Technicians pull a server power supply out of its rack by this handle, with one finger hooked through it.
- Two M3 screws come forward through the front panel, one 32 mm above the other, and reach 6.2 mm past its face.
- Pull: 150 N straight forward, if the module sticks.
- Finger room: 20 mm deep and 25 mm high.
- Reach: at most 35 mm in front of the panel.
- A mains plug's side is 8.9 mm to the right of the screws' line; a fan blows out just to the left, so the handle should be slim.
- It can be touched, so it must be earthed through the panel.
- Warm, dry air; 200,000 a year.

A bent rod is slim and meets the pull. Taken as a simple beam between the screws, the grip sees 150 × 32 / 4 = 1,200 N·mm, which in a 6 mm rod is 57 MPa, low for the C10C steel used. The diameter also leaves 1.5 mm of wall round an M3 thread.

The rod is bent twice into an upright U, to a 6 mm radius on its centre line. The legs keep 19 mm straight, enough to drill and tap 8 mm deep in a jig, so the screws never bottom. Inside the U there is 22 mm of depth and 26 mm of height for the finger, and the grip ends 28 mm in front of the panel.

Powder coating comes last, with threads and end faces masked. The bare ends bear on the panel and earth the handle.

CAD program (OpenSCAD, mm):

```openscad
// Handle. Its end faces are left bare and bear on the earthed panel.

$fn = 96;

FAN_HOLES = 32;
ROD = 6;
HANDLE_OUT = 25;
HANDLE_R = 6;
HANDLE_TAP = 8;
eps = 0.01;

// quarter bend in the YZ plane, starting at angle a from +y towards +z
module bend(a) {
    rotate([90, 0, 90])
        rotate([0, 0, a])
            rotate_extrude(angle = 90)
                translate([HANDLE_R, 0])
                    circle(d = ROD);
}

module rod() {
    // legs
    for (z = [0, FAN_HOLES])
        translate([0, 0, z])
            rotate([90, 0, 0])
                cylinder(d = ROD, h = HANDLE_OUT - HANDLE_R + eps);

    // grip
    translate([0, -HANDLE_OUT, HANDLE_R - eps])
        cylinder(d = ROD, h = FAN_HOLES - 2 * HANDLE_R + 2 * eps);

    // bends
    translate([0, -HANDLE_OUT + HANDLE_R, HANDLE_R])
        bend(180);
    translate([0, -HANDLE_OUT + HANDLE_R, FAN_HOLES - HANDLE_R])
        bend(90);
}

// tapped M3
module taps() {
    for (z = [0, FAN_HOLES])
        translate([0, eps, z])
            rotate([90, 0, 0])
                cylinder(r = 1.5, h = HANDLE_TAP + eps);
}

module handle() {
    difference() {
        rod();
        taps();
    }
}

handle();
```
